Between shoulder and elbow of a small humanoid's left arm, one part has to hold the shoulder roll servo and carry the elbow. Take the roll axis at the servo's middle as datum: the case is 20 mm wide, reaches 10 mm up and 30 mm down, has its floor 19.7 mm behind with M2 screws 7 mm above and 27 mm below the axis, 7 mm to each side, an M3 pivot screw on the axis and a lead leaving 17 mm below it, and has a 12 mm collar reaching 20.8 mm forward; the shoulder's arms pass at 24 mm in front and 22.9 mm behind. The elbow axis is parallel, 53.5 mm below, with a horn (9 mm hub, four 2 mm holes on a 15 mm circle) seating at 25.5 mm in front and a 6.4 mm bush running from 21.7 to 25.4 mm behind; the forearm sweeps a 17.2 mm radius between 21.7 mm in front and 21.7 mm behind, its screw heads reach 22.7 mm behind but no higher than 11.7 mm above the elbow axis, either servo can stall at 1.47 N m, and 300 are made a year.

One folded channel can be both servo bracket and elbow yoke, which saves a bolted joint in the arm. It is 1.5 mm 5052-H32, laser cut, joggled and folded, with its web on the outer side.

The flanges stand 39.4 mm apart inside. From 31 to 38 mm below the roll axis, just past the case, they step outward and become the elbow's arms. Their inner faces are then 24 mm in front and 23.4 mm behind, which leaves 0.7 mm beside the forearm's screw heads.

The collar is taller than the gap inside, so the front flange has a fork for it, 12.4 mm wide and flared by 3°. It opens at 45°, and a notch in the rear flange lets the lead follow as the servo slides in.

The horn's threads and the 6.5 mm pivot hole are finished after folding, to line up. Through the horn holes the elbow arm has a section modulus of about 56 mm³, so stall gives 1470 / 56 = 26 MPa there. Three holes lighten the web.

The model, in FreeCAD:

```python
"""Left upper arm. The origin is on the roll axis at the servo's middle; +x is up, +z forward and -y outward."""

import math
import FreeCAD as App
import Part
from FreeCAD import Vector

T = 1.5
HAND_T = 2
M2 = 2
M2_CLEAR = 2.2
M3_CLEAR = 3.4
SERVO_W = 20
SERVO_NEAR, SERVO_FAR = 10, 30
INNER = 19.7  # half of a bracket's inside width
OUTER = INNER + T
COLLAR_D = 12
CASE_SCREWS = [(x, y) for x in (7, -27) for y in (-7, 7)]
LEAD_X = -17  # where the lead leaves the case's bottom
HUB_D = 9
HUB_PLAY = 0.1
HORN_CIRCLE = 15
PIVOT_D = 6.5
ARM_W = 20
HORN_ARM, PIVOT_ARM = 24, 22.9  # inner faces of the two arms; the pivot arm has 0.7 of room inside and 0.5 outside
ELBOW_ARM = PIVOT_ARM + HAND_T - T
WEB = SERVO_W / 2 + 2 * T
FORK_W, FORK_FLARE = COLLAR_D + 0.4, 3
SLIDE = 45  # the servos of arms and shins slide in at this angle to their length
BIG_HOLE, SMALL_HOLE = 21, 8
WEB_HOLES = [(-10.5, 5, BIG_HOLE), (2.5, -12, SMALL_HOLE), (-23, -12, SMALL_HOLE)]  # along, across, diameter
JOGGLE_FROM, JOGGLE_TO = -31, -38
UPPER_ARM = 53.5


def folded(*line):
    """The section of a folded sheet, from the corners of its middle line."""
    points = [Vector(x, y, 0) for x, y in line]
    ways = [(b - a).normalize() for a, b in zip(points, points[1:])]
    normals = [Vector(-w.y, w.x, 0) for w in ways]
    mitres = [normals[0], *[(a + b) * (1 / (1 + a.dot(b))) for a, b in zip(normals, normals[1:])], normals[-1]]
    sides = []
    for side in (1, -1):
        bends = [T if side * a.cross(b).z > 0 else 2 * T for a, b in zip(ways, ways[1:])]
        edge = [p + m * (side * T / 2) for p, m in zip(points, mitres)]
        sides.append([(p.x, p.y, radius) for p, radius in zip(edge, [0, *bends, 0])])
    return outline(*sides[1], *sides[0][::-1])


def outline(*corners):
    """A polygon; a third number rounds that corner."""
    points = [Vector(c[0], c[1], 0) for c in corners]
    rounds = []
    for i, corner in enumerate(corners):
        p = points[i]
        radius = corner[2] if len(corner) > 2 else 0
        if radius:
            back = (points[i - 1] - p).normalize()
            ahead = (points[(i + 1) % len(points)] - p).normalize()
            half = back.getAngle(ahead) / 2
            reach = radius / math.tan(half)
            middle = p + (back + ahead).normalize() * (radius / math.sin(half) - radius)
            rounds.append((p + back * reach, middle, p + ahead * reach))
        else:
            rounds.append((p, None, p))
    edges = []
    for (start, middle, end), following in zip(rounds, rounds[1:] + rounds[:1]):
        if middle is not None:
            edges.append(Part.Arc(start, middle, end).toShape())
        edges.append(Part.LineSegment(end, following[0]).toShape())
    return Part.Face(Part.Wire(edges))


def holes(z, spots):
    """Cylinders through a sheet whose lower face is at z, each as x, y, diameter."""
    return [Part.makeCylinder(d / 2, T, Vector(x, y, z)) for x, y, d in spots]


def horn_holes(x, z):
    """Room for a horn's hub, and its four tapped holes."""
    r = HORN_CIRCLE / 2
    screws = [(x + dx, dy, M2) for dx, dy in ((r, 0), (0, r), (-r, 0), (0, -r))]
    return holes(z, [(x, 0, HUB_D + 2 * HUB_PLAY), *screws])


def servo_holes(z):
    """Under a servo: its four case screws and the pivot screw."""
    return holes(z, [(x, y, M2_CLEAR) for x, y in CASE_SCREWS] + [(0, 0, M3_CLEAR)])


def fork(z, angle):
    """The flared slot in which a servo's collar slides home; it opens at this angle to x."""
    seat, mouth = FORK_W / 2, FORK_W / 2 + INNER * math.tan(math.radians(FORK_FLARE))
    a, b = Vector(0, seat, 0), Vector(0, -seat, 0)
    c, d = Vector(INNER, -mouth, 0), Vector(INNER, mouth, 0)
    face = Part.Face(Part.Wire([
        Part.Arc(a, Vector(-seat, 0, 0), b).toShape(),
        Part.LineSegment(b, c).toShape(),
        Part.LineSegment(c, d).toShape(),
        Part.LineSegment(d, a).toShape(),
    ]))
    face.Placement = App.Placement(Vector(0, 0, z), App.Rotation(Vector(0, 0, 1), angle))
    return face.extrude(Vector(0, 0, T))


def lead_notch(z, angle):
    """Lets the lead under a servo follow, as its collar slides along a fork of this angle."""
    edge, floor = math.copysign(SERVO_W / 2 + 1, angle), -math.copysign(3.5, angle)
    far, near = LEAD_X - 2.5, LEAD_X + 2
    face = outline((far, edge), (far, floor, 2), (near, floor, 2), (near + (edge - floor) / math.tan(math.radians(angle)), edge))
    face.Placement = App.Placement(Vector(0, 0, z), App.Rotation())
    return face.extrude(Vector(0, 0, T))


def channel(x, length):
    """A servo bracket from x down: the web lies at -y, and its bends clear the servo."""
    web, side = -SERVO_W / 2 - 1.5 * T, INNER + T / 2
    face = folded((SERVO_W / 2, side), (web, side), (web, -side), (SERVO_W / 2, -side))
    face.Placement = App.Placement(Vector(x, 0, 0), App.Rotation(Vector(1, 1, 1), 120))  # section's x, y to y, z
    return face.extrude(Vector(-length, 0, 0))


def make_left_upper_arm():
    bracket = channel(SERVO_NEAR, SERVO_NEAR + SERVO_FAR - 1)
    arms = []
    for side, far in ((1, HORN_ARM), (-1, ELBOW_ARM)):  # each flange steps out and becomes an arm of the elbow
        near, out = side * (INNER + T / 2), side * (far + T / 2)
        face = folded((0, near), (JOGGLE_FROM, near), (JOGGLE_TO, out), (-UPPER_ARM, out))
        face.Placement = App.Placement(Vector(0, -ARM_W / 2, 0), App.Rotation(Vector(1, 0, 0), 90))
        arms.append(face.extrude(Vector(0, ARM_W, 0)))
    arms += holes(HORN_ARM, [(-UPPER_ARM, 0, ARM_W)])
    arms += holes(-ELBOW_ARM - T, [(-UPPER_ARM, 0, ARM_W)])
    arm = bracket.multiFuse(arms).removeSplitter()

    cuts = horn_holes(-UPPER_ARM, HORN_ARM)
    cuts += holes(-ELBOW_ARM - T, [(-UPPER_ARM, 0, PIVOT_D)])
    cuts.append(fork(INNER, SLIDE))
    cuts += servo_holes(-OUTER)
    cuts.append(lead_notch(-OUTER, SLIDE))
    cuts += [Part.makeCylinder(d / 2, T, Vector(x, -WEB, z), Vector(0, 1, 0)) for x, z, d in WEB_HOLES]
    for tool in cuts:
        arm = arm.cut(tool)
    return arm.removeSplitter()


result = make_left_upper_arm()
Part.show(result)
```
